A sensor lead reaches a moving cup holder through a small cable chain. The chain's last link needs a seat that moves with the holder.
- Datum: the lower of two M4 screws, one 9 mm above the other, that already clamp the holder to its arm from behind. The seat may share them; the arm is 12 mm wide.
- The link is 22 mm wide and is held by two M3 screws, side by side and 10 mm apart. Their middle is 88 mm to the right of the datum and 34.5 mm up. The link lies in the plane of the arm's back, on the front side, and the chain hangs down from it. The link ends 26 mm below its screws. With the holder at its lowest, the chain, 15 mm thick, turns backward 5 mm below that end, with a radius of 28 mm to its middle.
- Behind that plane only 8 mm are free, less 2.2 mm for the M4 heads.
- Load: the chain's weight and drag, a few newtons.
- Food splashes. Yearly need: 300.

Everything lies in one plane, so a flat plate will do, with no bend. I cut an L from 2 mm stainless 304 by laser. With the M4 heads it takes 4.2 of the 8 mm behind the arm.

The lower leg is 20 mm high and 105 mm long. It starts flush with the arm's left side and has two 4.5 mm holes for the shared screws; two holes keep it from turning. The upright is 22 mm wide, like the link, and 32 mm high, so that it backs the link right up to its end.

The link's screws come from the front, where a key can reach. They go into M3 threads tapped in the plate itself. 2 mm gives four turns of thread, enough for a few newtons, and saves two nuts in a narrow gap. The outer corners are rounded by 2 mm for the cleaning cloth; the two inner ones are sharp.

At its full height all the way, the lower leg would be in the chain's way. With the holder at its lowest, it would reach 9 mm below the start of the bend, and its edge would stand 1.9 mm deep in the chain. So its lower right corner, seen from the front, is cut away, 14 mm high and 24 mm wide, which leaves 2 mm beside the chain. The plate ends there level with the link, and the 6 mm of leg left are enough for a few newtons.

The part in FreeCAD (millimetres):

```python
"""Chain strap, with x to the right as seen from the front. The datum screw is at x = 0, z = 893.5; y = 0 is the arm's back, and the plate lies behind it."""

import FreeCAD as App
import Part
from FreeCAD import Vector

CLEAR = {3: 3.4, 4: 4.5, 5: 5.5, 6: 6.6, 8: 9}  # clearance holes by thread
ARM_W = 12
RING_Z = 888
RING_T = 20
RING_SCREWS = (5.5, 14.5)
FIGURE_W = 140
CHAIN_W = 22
CHAIN_MOUTH = 26  # from the link's screws down to its end
CHAIN_SCREWS = [(0, -5), (0, 5)]
CHAIN_OFF = 18
STRAP_Z = 928


def holes(d, points):
    """Cutters through the plate, at points (x, z)."""
    return [Part.makeCylinder(d / 2, 4, Vector(x, -1, z), Vector(0, 1, 0)) for x, z in points]


STRAP_X = FIGURE_W / 2 + CHAIN_OFF
LINK_END = STRAP_Z - CHAIN_MOUTH  # the chain bends backward below this, so no plate may lie behind it there

left = -ARM_W / 2
chain_left = STRAP_X - CHAIN_W / 2
chain_right = STRAP_X + CHAIN_W / 2
ring_end = chain_left - 2  # ends 2 beside the chain
ring_top = RING_Z + RING_T

inner = [Vector(ring_end, 0, LINK_END), Vector(chain_left, 0, ring_top)]
outline = [
    Vector(left, 0, RING_Z),
    Vector(ring_end, 0, RING_Z),
    inner[0],
    Vector(chain_right, 0, LINK_END),
    Vector(chain_right, 0, STRAP_Z + 6),
    Vector(chain_left, 0, STRAP_Z + 6),
    inner[1],
    Vector(left, 0, ring_top),
]
strap = Part.Face(Part.makePolygon(outline + outline[:1])).extrude(Vector(0, 2, 0))

# round the outer corners, and leave the two inner ones sharp
corners = [
    e
    for e in strap.Edges
    if e.BoundBox.YLength > 1
    and all(e.CenterOfMass.distanceToPoint(p + Vector(0, 1, 0)) > 0.1 for p in inner)
]
strap = strap.makeFillet(2, corners)

strap = strap.cut(
    holes(CLEAR[4], [(0, RING_Z + z) for z in RING_SCREWS])
    + holes(3, [(STRAP_X + x, STRAP_Z) for _, x in CHAIN_SCREWS])
)

result = strap
Part.show(result)
```
